Pilot housing between a solenoid and an air valve, 20,000 a year. Datum: solenoid face centre; x sideways, y up, z to the valve.

At z 21 the valve delivers 2 to 8 bar at x -14.6, y 0, over a 2x1 O-ring. A 17 mm piston on x -3.5 moves 4.5 mm out from z 12. A 7.2 mm plunger, rim 8.6, rests at z 5; a 1.4 N spring holds its rubber pad shut on the supply, and a 0.5 mm lift feeds the piston. Its guide tube's 13.8x1 mm flange ends at z 0, over a 9.5x1 O-ring. A hand lever's shaft, 4.2 then 2.6 mm, enters at x -17.5, y -2, z 5.8. The lever hangs, swings from 30° solenoid-ward to 45° valve-ward, and a 1.5x10 pin at x -11, y -4.1 retains it. M3 screws pass at x/y 13.5/7.2 and -13.5/-7.2. Splashing water, -10 to 50 °C.

Passages enter from three sides, which would be slow to mill 20,000 times a year. I mould the housing in glass-filled PBT, which takes up little water and keeps its sizes.

The supply ends in a raised seat with a 1 mm hole and a 1.4 mm rim, which bites 0.1 mm into the pad. At 8 bar air lifts the pad with at most π/4 × 1.4² × 0.8 = 1.2 N, less than the spring's 1.4 N. A 2 mm hole would give 2.5 N and leak.

Air comes from the valve face through a 2 mm gallery and a cross hole at z 10. The cross hole's outer end is reamed to 1.97 mm and plugged with a 2 mm ball. From the plunger's room a 1.6 mm hole feeds the piston's bore. A notch in the valve face vents the piston's other side.

The lever's bore steps down inside, with room for an O-ring at the step. Two pegs outside stop the lever. Pockets in both faces keep the walls even.

CAD program (CadQuery, mm):

```python
"""Pilot housing."""

from math import radians, tan

import cadquery as cq

PX = (1, 0, 0)
NX = (-1, 0, 0)
PZ = (0, 0, 1)

LEAD_IN = 0.8
VALVE_W = 35
VALVE_H = 22
SIDE = VALVE_W / 2
TOP = VALVE_H / 2
PILOT_L = 21
END_SCREWS = [(13.5, 7.2), (-13.5, -7.2)]
SPOOL_Y = -3.5
PILOT_BORE = 17
PILOT_FLOOR = 12
GALLERY_Y = -14.6
CROSSING = 10
SEAT_Z = 5
ORIFICE = 1
BALL = 2
RIM = 8.6
LIFT = 0.5
BITE = 0.1
FLANGE = 13.8
FLANGE_T = 1
CAM = 2.6
CAM_TIP = -2
JOURNAL = 4.2
GLAND_Y = -7.5
CAM_AT = (-2, SEAT_Z - LIFT + CAM / 2)
LEVER_W = 3
LEVER_OFF = -30
SWING = 75
PEG = 2.2
PEG_AT = 4.5
PIN, PIN_L, PIN_AT = 1.5, 10, (-11, -4.1)


def spin(line, at=(0, 0, 0), way=PZ):
    """Revolves (diameter, z) points, closed to the axis, which runs from a point along X or Z."""
    line = [(0, line[0][1]), *line, (0, line[-1][1])]
    points = list(dict.fromkeys((d / 2, z) for d, z in line))
    across = cq.Vector(0, 1, 0)
    section = cq.Plane(at, across, across.cross(cq.Vector(way)))
    return cq.Workplane(section).polyline(points).close().revolve(360, (0, 0, 0), (0, 1, 0))


def disc(d, z0, z1, at=(0, 0), draft=0):
    """A round of diameter d at z0, which narrows by the draft toward z1."""
    return spin([(d, z0), (d - 2 * abs(z1 - z0) * tan(radians(draft)), z1)], (*at, 0))


def drafted(points, corner, z0, z1, angle, radius):
    """Extrudes a rounded polygon from z0, narrowing by the draft angle toward z1, where its edges take the radius."""
    wire = cq.Wire.makePolygon([cq.Vector(x, y, 0) for x, y in points], close=True)
    outline = cq.Sketch().face(wire).vertices().fillet(corner).reset()
    return (
        cq.Workplane("XY", origin=(0, 0, z0))
        .placeSketch(outline)
        .extrude(z1 - z0, taper=angle)
        .faces(">Z" if z1 > z0 else "<Z")
        .edges()
        .fillet(radius)
    )


def pilot_valve_side():
    # Piston bore with its vent, supply gallery, screw holes and coring
    rooms = spin(
        [(PILOT_BORE + 0.6, PILOT_L), (PILOT_BORE + 0.08, PILOT_L - 0.5), (PILOT_BORE - 0.08, PILOT_FLOOR)],
        (SPOOL_Y, 0, 0),
    )
    rooms = rooms.union(cq.Workplane("XY", origin=(SPOOL_Y, 2 - TOP, PILOT_L - 0.5)).box(2, 4, 1))
    rooms = rooms.union(disc(2, PILOT_L, CROSSING, (GALLERY_Y, 0), draft=1))
    for at in END_SCREWS:
        rooms = rooms.union(disc(3.7, PILOT_L, 0, at, draft=0.55))
    pocket = [(2.5, -8.8), (15.2, -8.8), (15.2, 3.4), (9.8, 3.4), (9.8, 8.8), (2.5, 8.8), (7, 2.8), (7, -2.8)]
    rooms = rooms.union(drafted(pocket, 1, PILOT_L, 2.5, 1, 0.5))
    return rooms.union(disc(4, PILOT_L, PILOT_FLOOR, (-13.4, 7), draft=1))


def pilot_cross_bores():
    # The supply's way to the seat, and the override's bearings with the room for its O-ring
    supply = spin([(1.8, -VALVE_W), (1.8, -SIDE), (1.45, 0.9)], (0, 0, CROSSING), PX)
    bearings = spin(
        [
            (JOURNAL + 0.8, -VALVE_W),
            (JOURNAL + 0.8, -SIDE),
            (JOURNAL + 0.27, LEAD_IN - SIDE),
            (JOURNAL + 0.1, GLAND_Y),
            (CAM + 0.14, GLAND_Y),
            (CAM + 0.05, CAM_TIP - 0.5),
        ],
        (0, *CAM_AT),
        PX,
    )
    return supply.union(bearings)


def ball_seat():
    d, depth, point = BALL - 0.03, 2.2, 118
    tip = depth + d / 2 * tan(radians(90 - point / 2))
    return spin([(d, 0), (d, depth), (0, tip)], (-SIDE, 0, CROSSING), PX)


reamed = True

outline = cq.Sketch().rect(VALVE_W, VALVE_H).vertices().fillet(1.2).reset()
housing = cq.Workplane("XY", origin=(0, 0, PILOT_L)).placeSketch(outline).extrude(-PILOT_L, taper=1)

# Plunger room with the pilot seat, and the recesses for flange and O-ring
housing = (
    housing.cut(disc(RIM + 0.8, 0, 7.8, draft=1))
    .cut(disc(11.6, 0, FLANGE_T + 0.75))
    .cut(disc(FLANGE + 0.3, 0, FLANGE_T))
    .union(spin([(1.4, SEAT_Z - BITE), (2.6, SEAT_Z + 0.7), (3, 8)]))
)

# Orifice, feed to the piston, hole for the override's pin, and coring
housing = (
    housing.cut(disc(ORIFICE, 0, CROSSING))
    .cut(disc(1.6, 7, PILOT_FLOOR, (3.3, 0)))
    .cut(disc(PIN + 0.2, 0, PIN_L + 0.2, PIN_AT, draft=0.5))
)
for pocket in (
    [(-15.2, 8.8), (-15.2, 2.8), (-8.5, 2.8), (-2.5, 8.8)],
    [(-9.8, -5.8), (-9.8, -8.8), (-2.5, -8.8), (-5.5, -5.8)],
):
    housing = housing.cut(drafted(pocket, 0.7, 0, CROSSING, 1, 0.5))

for turn, side in ((LEVER_OFF, -1), (LEVER_OFF + SWING, 1)):  # stops for the override's lever
    peg = (
        cq.Workplane(cq.Plane((-SIDE, *CAM_AT), PZ, NX))
        .transformed(rotate=(0, 0, turn), offset=(0, 0, -1))
        .moveTo(side * (LEVER_W + PEG) / 2, -PEG_AT)
        .circle(PEG / 2)
        .extrude(1 + 1.6)
    )
    housing = housing.union(peg)

housing = housing.cut(pilot_valve_side()).cut(pilot_cross_bores())
if reamed:
    housing = housing.cut(ball_seat())

result = housing
```
